Job: keep dust and packing fluff out of a motor's cable connector until the cable is plugged in. The installer pulls it off with his fingers and throws it away or keeps it.

The connector's mouth is a metal tube, 17.4 mm across outside, which stands 10 mm out of a barrel of 18.8 mm. Its end has a 0.4 mm chamfer. A locking groove, 1.5 mm wide and 0.5 mm deep, starts 6 mm from the barrel. The contacts inside end below the tube's rim.

It must hold through transport and must not need turning to any angle. Nothing limits its length. 20,000 are needed each year.

A plain round cup in LDPE is enough, pushed over the outside of the tube so that nothing touches the contacts.

Its bore tapers by 0.6° a side. At the open end it is 17.35 mm, close to the tube's size, and starts easily over the chamfer. At the depth of the tube's end it is 17.15 mm, 0.25 mm too small, which stretches the cap by 1.5%. That is where it grips; the locking groove isn't used, so the cap pulls straight off.

The tube fills only 10 mm of it. I make the cap 16 mm long, so that fingers have something to hold past the connector's end. At 19.5 mm across, its edge stands 0.35 mm proud of the barrel.

The wall is about 1 mm at side and end, even enough to cool without sinks. The closed end has a 2 mm radius outside and 1 mm inside, which keeps the wall even round the corner. It parts at the mouth, so the mould needs no slides.

The model, in CadQuery:

```python
"""Dust cap. Open at z = 0."""

import math
import cadquery as cq

BARREL_L = 33
MOUTH_D = 17.4
MOUTH_END = 43
CAP_GRIP, CAP_WALL = 0.25, 1  # the grip is twice the moulding's scatter
DUST_CAP_D, DUST_CAP_L, DUST_CAP_R = 19.5, 16, 2
PE_DRAFT = 0.6


def tan(degrees):
    return math.tan(math.radians(degrees))


def dust_cap_room():
    """The inside; it grips the end of the connector's mouth."""
    return (
        cq.Workplane("XY")
        .circle((MOUTH_D - CAP_GRIP) / 2 + (MOUTH_END - BARREL_L - 0.4) * tan(PE_DRAFT))
        .extrude(DUST_CAP_L - CAP_WALL, taper=PE_DRAFT)
        .faces(">Z")
        .edges()
        .fillet(DUST_CAP_R - CAP_WALL)
    )


result = (
    cq.Workplane("XY")
    .circle(DUST_CAP_D / 2)
    .extrude(DUST_CAP_L, taper=PE_DRAFT)
    .faces(">Z")
    .edges()
    .fillet(DUST_CAP_R)
    .cut(dust_cap_room())
)
```
